Children change the batteries of this toy themselves, but toy rules ask that only a tool opens the compartment and that the screw stays with the cover.

Datum: middle of the box's rim; x towards the screw, z outward.
- Rim: x = ±26.7, y = ±23.4 mm. Cells end 0.7 mm below it.
- Lip at the far end: from x = −26.7 to −25.3, 2.9 mm high. It has two slots at y = ±11, each 8.4 mm wide and 1.75 mm high from the rim.
- Nut: M2.5 at x = 30.6, from z = −1.5 to −3.5, in an ear 8.4 mm wide.
- Screw: M2.5 x 10 with a 5 mm head, 3 mm of thread at its tip and a 1.8 mm waist. A nylon washer, 5 x 0.5 mm with a 2.1 mm hole, has to retain it.
- It should survive drops and let the cells show through, in orange.
- 100,000 a year.

Polycarbonate is clear and tough enough for a thin cover that gets dropped, and takes its orange tint in the resin. The plate is 1.5 mm thick.

Two tongues, 8 mm wide, slide into the lip's slots and hold the far end, so one screw is enough. Guides along both sides reach 1.5 mm down over the rim, with 0.15 mm of play, and keep the cover straight.

The screw settles the boss. With its head on a boss 5.9 mm high, the thread reaches from z = −1.1 to −4.1 and fills the nut. The washer is pressed into a recess from below, at 3.4 mm, between crush ribs. Undone, the screw rises 4.5 mm until its thread meets the washer. Its tip is then 0.4 mm inside the cover, which can slide off freely.

The mould parts at the inner face, and a core pin forms recess and hole. Four low ribs outside give grip. The cover slides along x, and a thumb would slip along ribs that ran the same way, so they lie across it: 36 mm long in y, 10.9 mm apart in x.

The part in build123d (millimetres):

```python
"""Battery cover."""

import math
from build123d import *

PLAY = 0.15  # between mouldings that slide or lie together
FIT = 0.1  # round a pressed pin, between its crush ribs
CRUSH, CRUSH_R = 0.15, 0.5  # how far a crush rib stands into its mate, and its radius
CELL_PITCH = 10.9
BOX_X = 25.2
BOX_Y = 2 * CELL_PITCH
BOX_WALL = 1.5
EAR_X = 30.6
EAR_W = 8.4
TONGUE_Y = 11
TONGUE_W = 8
SCREW_BOSS = 5.9
WASHER_D = 5
WASHER_T = 0.5
WASHER_Z = 3.4
LOW = (Align.CENTER, Align.CENTER, Align.MIN)


def outline(corners, inset=0.0):
    """A closed wire of lines and arcs through corners (u, v, radius), moved inward by inset."""
    points = [Vector(c[0], c[1]) for c in corners]
    around = lambda row: zip(row[-1:] + row[:-1], row, row[1:] + row[:1])
    hand = math.copysign(1, sum(b.cross(c).Z for _, b, c in around(points)))
    inward = lambda a, b: Vector(0, 0, hand).cross((b - a).normalized())
    points = [b + (inward(a, b) + inward(b, c)) * (inset / (1 + inward(a, b).dot(inward(b, c)))) for a, b, c in around(points)]
    bends = []
    for (a, b, c), corner in zip(around(points), corners):
        into, out = (b - a).normalized(), (c - b).normalized()
        if len(corner) < 3 or not corner[2]:
            bends.append([b])
            continue
        half = math.radians(into.get_angle(out)) / 2
        radius = max(corner[2] - inset * math.copysign(1, hand * into.cross(out).Z), 0.3)
        run = min(radius * math.tan(half), 0.48 * (b - a).length, 0.48 * (c - b).length)
        bends.append([b - into * run, b + (out - into).normalized() * (run * math.tan(half / 2)), b + out * run])
    edges = []
    for _, bend, following in around(bends):
        edges += [Edge.make_three_point_arc(*bend)] if len(bend) == 3 else []
        edges.append(Edge.make_line(bend[-1], following[0]))
    return Wire(edges)


def turned(corners, angle=360, start=0):
    """Corners (radius, z, corner radius) revolved about z."""
    return Solid.revolve(Face(Plane.XZ * outline(corners)), angle, Axis.Z).rotate(Axis.Z, start)


def crush_rib(at, high, low, lead_in=None):
    """A rib along z, whose centre lies CRUSH_R - CRUSH behind its mate's face. It tapers from high to low, or keeps its height as far as a lead-in."""
    length = abs(low - high)
    land = [(CRUSH_R - 0.02, length - lead_in)] if lead_in else []
    return Plane((*at, high), z_dir=(0, 0, low - high)) * turned([(0, 0), (CRUSH_R, 0), *land, (CRUSH_R - 0.35, length), (0, length)])


def crush_ribs(radius, high, low, inward=False, lead_in=None):
    """Three of them, on a pin or, inward, in a bore; radius is the mate's."""
    centre = radius + (CRUSH_R - CRUSH) * (1 if inward else -1)
    return [crush_rib((0, -centre), high, low, lead_in).rotate(Axis.Z, 120 * k) for k in range(3)]


out_x, out_y = BOX_X + BOX_WALL, BOX_Y + BOX_WALL + 0.1 + PLAY
recess, roof = WASHER_D / 2 + FIT, WASHER_Z + WASHER_T
with BuildPart() as cover:
    with BuildSketch():
        with Locations((BOX_WALL / 2, 0)):
            RectangleRounded(out_x + BOX_X, 2 * out_y + 2.6, 1)
        with Locations(*[(-BOX_X, way * TONGUE_Y) for way in (1, -1)]):
            RectangleRounded(4, TONGUE_W, 0.8)
        with Locations((EAR_X - 4, 0)):
            SlotCenterToCenter(8, EAR_W)
    extrude(amount=BOX_WALL)
    with Locations(*[(0, way * (out_y + 0.65), -1.5) for way in (1, -1)]):
        Box(2 * BOX_X - 3, 1.3, 1.5, align=LOW)  # guides
    with Locations((0, 0, BOX_WALL)), GridLocations(CELL_PITCH, 0, 4, 1):
        Box(1.2, 36, 0.5, align=LOW)  # grip, across the way the cover slides
    with Locations((EAR_X, 0)):  # the screw's thread withdraws into this boss, until it meets the washer
        add(turned([(0, 1), (EAR_W / 2 - 0.1, 1), (EAR_W / 2 - 0.2, SCREW_BOSS, 0.6), (0, SCREW_BOSS)]))
        add(turned([(0, 0), (recess + 0.3, 0), (recess + 0.05, 0.3), (recess, roof), (0, roof)]), mode=Mode.SUBTRACT)
        add(crush_ribs(WASHER_D / 2, roof, roof - 2.4, inward=True, lead_in=1.6))
    with Locations((EAR_X, 0, SCREW_BOSS)):
        Hole(1.35)

result = cover.part
```
